At each fold of a probe boom a curved spring tape joins two tubes. I need the piece that seats the tape on a tube's end. Datum: the tube's axis and end face.

The tube is 6 mm outside. It has 2 mm cross holes 2.6 and 7.4 mm from its end, which should fix this piece's angle. The tape is 13 mm wide, curved to R16 inside, with its crest 5.5 mm from the axis. A clamp plate over it uses M2 x 6 screws at the same two heights, which reach 3.5 mm past the tape.

Folded tubes lie 16 mm apart and must bear on each other here, opposite the tape. A conical stud on the next link, 2.95 mm across, locates 7.4 mm from the end. Two of these pieces meet at each fold, so half of them carry that stud themselves, bonded in: its shank reaches 5 mm in from the flat, and its 2 mm tail enters the tube's cross hole. At right angles to that, shelf and pad touch 10 mm from the axis, with 12 N.

It must conduct to the tube, and not cold-weld to its neighbour after months pressed together. Forty a year.

Four neighbours touch this small piece, each on its own side, and its outline answers them in turn. It starts as a 20 mm round, which meets shelf and pad at 10 mm. A flat 8 mm from the axis makes folded tubes lie 16 mm apart. The opposite flank is curved to R16 with its crest at 5.5 mm, so the tape lies on it in its natural shape. It is 10 mm long, enough for both screws.

I mill it from 6061-T6, with the whole outline in one pass. The 6.1 mm bore leaves a bond gap on the tube, for conductive epoxy; a plain one would insulate the piece.

The two M2 threads run from the crest into the bore, 2.45 mm long. The screws' last millimetre enters the tube's cross holes and sets the angle. A 3 mm hole runs from the flat into the bore. In half the pieces it holds the bonded stud, and in the others it receives that stud's cone.

A clear anodic film keeps the flat from cold-welding; bore, threads and tape seat stay bare to conduct.

The model, in build123d:

```python
"""Collar. Bonded flush on a tube's end; its curved flank is the tape's seat, and its flat has the cup."""

from build123d import *

LEAD_IN = 0.3
SOCKET_D = 6.1
BEAD_D, BEAD_L, FOLD_PITCH = 20, 10, 16  # folded links lie on the beads' flats
TAPE_R = 16
TAPE_CROWN = 5.5
CLAMP_SCREWS = (2.6, 7.4)
CUP_D = 3


def aim(point, way):
    """A place at point whose Z looks along way."""
    return Location(Plane(point, z_dir=way))


with BuildPart() as collar:
    with BuildSketch():
        Circle(BEAD_D / 2)
        Rectangle(FOLD_PITCH, BEAD_D + 1, mode=Mode.INTERSECT)
        with Locations((TAPE_R - TAPE_CROWN, 0)):
            Circle(TAPE_R, mode=Mode.INTERSECT)
    extrude(amount=BEAD_L)
    with Locations((0, 0, BEAD_L)):
        CounterSinkHole(SOCKET_D / 2, SOCKET_D / 2 + LEAD_IN, counter_sink_angle=90)
    with Locations([aim((-TAPE_CROWN, 0, z), (-1, 0, 0)) for z in CLAMP_SCREWS]):
        Hole(2 / 2, TAPE_CROWN)
    with Locations(aim((FOLD_PITCH / 2, 0, CLAMP_SCREWS[1]), (1, 0, 0))):
        Hole(CUP_D / 2, FOLD_PITCH / 2)

result = collar.part
```
